On each side of a hire cart a U-shaped light must sit 10 mm below the 2 mm body wall, safe from scrapes, and 400 housings are needed a year. The wall's opening has a round end of 54 mm radius and straight sides that run forward to the wall's front edge, 321 mm from the round end's centre, where the surface must be flush again for the next cover. The housing holds a 5 mm thick diffuser, a band 20 mm wide on a 41 mm mean radius with round-ended legs 245 mm long, and behind it a lamp board on four 2.9 mm tapping screws, 15 and 225 mm forward of the centre and 26 mm to each side. It is bonded in from behind, where a frame tube leaves 37 mm from the wall's outer face.

The recess, the diffuser's seat and the screw bosses make a shape that would take many sheet pieces. At 400 a year one ABS mould does it, and because the pan is symmetrical about its long axis the same moulding fits both sides.

Behind the wall a 2.5 mm flange gives the bond its area, 8 mm beyond the opening along the straight sides. The floor lies 10 mm deep and ramps up over 52 mm to lie flush at the front edge.

The diffuser drops into a groove 20.8 mm wide and 5 mm deep, and rests on a 2 mm ledge. The lamps shine through the slot between the ledges. This slot leaves the middle, which carries the lamp board, as a tongue some 285 mm long that is held only at the ramp. So the diffuser is bonded in along both ledges, which keeps it in the upright wall and ties the middle to the rim. The pan is 20 mm deep in all, which leaves room for the board in front of the tube. The middle is cored out from the back to keep thick lumps from sinking. The groove and cores have 1 degree of draft and the recess's sides 10, and nothing needs a slide.

The part in FreeCAD (millimetres):

```python
"""Light pan. The recess of a side light; z = 0 is the body's outer face."""

import math
import FreeCAD as App
import Part
from FreeCAD import Vector

PILOT = 2.3  # for 2.9 tapping screws
DRAFT = 1  # degrees, on moulded pieces
SLOPE = math.tan(math.radians(DRAFT))
SIDES = (-1, 1)  # of the pan's long axis
SEAM = -205
SKIN = 2
GAP = 1
PLAY = 0.4  # where a cut or printed piece lies in another
LIGHT_X = 116
LIGHT_R = 41
LIGHT_BAND = 20
LIGHT_LEG = 245
RECESS_R, RECESS_DEEP, RAMP = 54, 10, (-197, -145)
DIFFUSER_T, PAN_DEEP = 5, 20
LIGHT_HOLES = [(x, s * 26) for x in (-225, -15) for s in SIDES]
WALL = 2.5


def about(size, middle=0):
    return middle - size / 2, middle + size / 2


def block(xs, ys, zs):
    size = [abs(b - a) for a, b in (xs, ys, zs)]
    return Part.makeBox(*size, Vector(min(xs), min(ys), min(zs)))


def hole(d, zs, at):
    return [Part.makeCylinder(d / 2, zs[1] - zs[0], Vector(x, y, zs[0])) for x, y in at]


def pin(d, zs, at):
    """A moulded boss or hole: d at its lower end, and wider above by the draft."""
    high = zs[1] - zs[0]
    return [Part.makeCone(d / 2, d / 2 + SLOPE * high, high, Vector(x, y, zs[0])) for x, y in at]


def outline(corners, half):
    """A prism through corners (x, z), half to each side of the long axis."""
    points = [Vector(x, -half, z) for x, z in corners]
    face = Part.Face(Part.makePolygon(points + points[:1]))
    return face.extrude(Vector(0, 2 * half, 0))


def horseshoe(inner, outer, z, high):
    """The band of a side light, with round ends, and wider above by the draft."""
    r, half = (inner + outer) / 2, (outer - inner) / 2
    wires = []
    for level, grow in ((z, 0), (z + high, SLOPE * high)):
        a, b, end = inner - grow, outer + grow, -LIGHT_LEG - half - grow

        def at(x, y):
            return Vector(x, y, level)

        wires.append(Part.Wire([
            Part.LineSegment(at(-LIGHT_LEG, b), at(0, b)).toShape(),
            Part.Arc(at(0, b), at(b, 0), at(0, -b)).toShape(),
            Part.LineSegment(at(0, -b), at(-LIGHT_LEG, -b)).toShape(),
            Part.Arc(at(-LIGHT_LEG, -b), at(end, -r), at(-LIGHT_LEG, -a)).toShape(),
            Part.LineSegment(at(-LIGHT_LEG, -a), at(0, -a)).toShape(),
            Part.Arc(at(0, -a), at(a, 0), at(0, a)).toShape(),
            Part.LineSegment(at(0, a), at(-LIGHT_LEG, a)).toShape(),
            Part.Arc(at(-LIGHT_LEG, a), at(end, r), at(-LIGHT_LEG, b)).toShape(),
        ]))
    return Part.makeLoft(wires, True, True)


def tongue(r, front, z, high, taper):
    """A round end about the origin, with straight sides that run forward."""
    inset = abs(high) * math.tan(math.radians(taper))
    wires = []
    for level, d in ((z, 0), (z + high, inset)):
        a, b, c, e = [
            Vector(x, y, level)
            for x, y in ((0, r - d), (front + d, r - d), (front + d, d - r), (0, d - r))
        ]
        wires.append(Part.Wire([
            Part.LineSegment(a, b).toShape(),
            Part.LineSegment(b, c).toShape(),
            Part.LineSegment(c, e).toShape(),
            Part.Arc(e, Vector(r - d, 0, level), a).toShape(),
        ]))
    return Part.makeLoft(wires, True, True)


front, (ramp_top, ramp_foot) = SEAM + GAP - LIGHT_X, (x - LIGHT_X for x in RAMP)
(inner, outer), mouth, seat = about(LIGHT_BAND + 2 * PLAY, LIGHT_R), RECESS_R - PLAY, -RECESS_DEEP - DIFFUSER_T


def under_ramp(wall, rear):
    return outline([
        (front - wall, -wall),
        (front - wall, -PAN_DEEP),
        (rear, -PAN_DEEP),
        (rear, -RECESS_DEEP - wall),
        (ramp_foot, -RECESS_DEEP - wall),
        (ramp_top, -wall),
    ], RECESS_R)


hollow = tongue(outer, front - WALL, -PAN_DEEP, PAN_DEEP, DRAFT)
hollow = hollow.cut(horseshoe(inner - WALL, outer + WALL, -PAN_DEEP, PAN_DEEP))
for post in pin(7, (-PAN_DEEP, 0), LIGHT_HOLES):
    hollow = hollow.cut(post)
hollow = hollow.common(under_ramp(WALL, LIGHT_R))

recess = tongue(mouth, front - 2 * WALL, -SKIN, SKIN - RECESS_DEEP, 10)
recess = recess.cut(under_ramp(0, RECESS_R))

part = tongue(RECESS_R + WALL, front, -SKIN, SKIN - PAN_DEEP, 9)
part = part.fuse(block((front, 0), about(2 * RECESS_R + 16), (-SKIN - WALL, -SKIN))).removeSplitter()
lip = outline([
    (front, 0),
    (front, -SKIN),
    (ramp_top + (ramp_foot - ramp_top) * SKIN / RECESS_DEEP, -SKIN),
    (ramp_top, 0),
], mouth)
part = part.fuse(lip).removeSplitter()
part = part.cut(recess).cut(hollow)
part = part.cut(horseshoe(inner, outer, seat, DIFFUSER_T))
part = part.cut(horseshoe(inner + 2, outer - 2, -PAN_DEEP, PAN_DEEP + seat))
for pilot in hole(PILOT, (-PAN_DEEP, -RECESS_DEEP - 1.5), LIGHT_HOLES):
    part = part.cut(pilot)

result = part.removeSplitter()
Part.show(result)
```
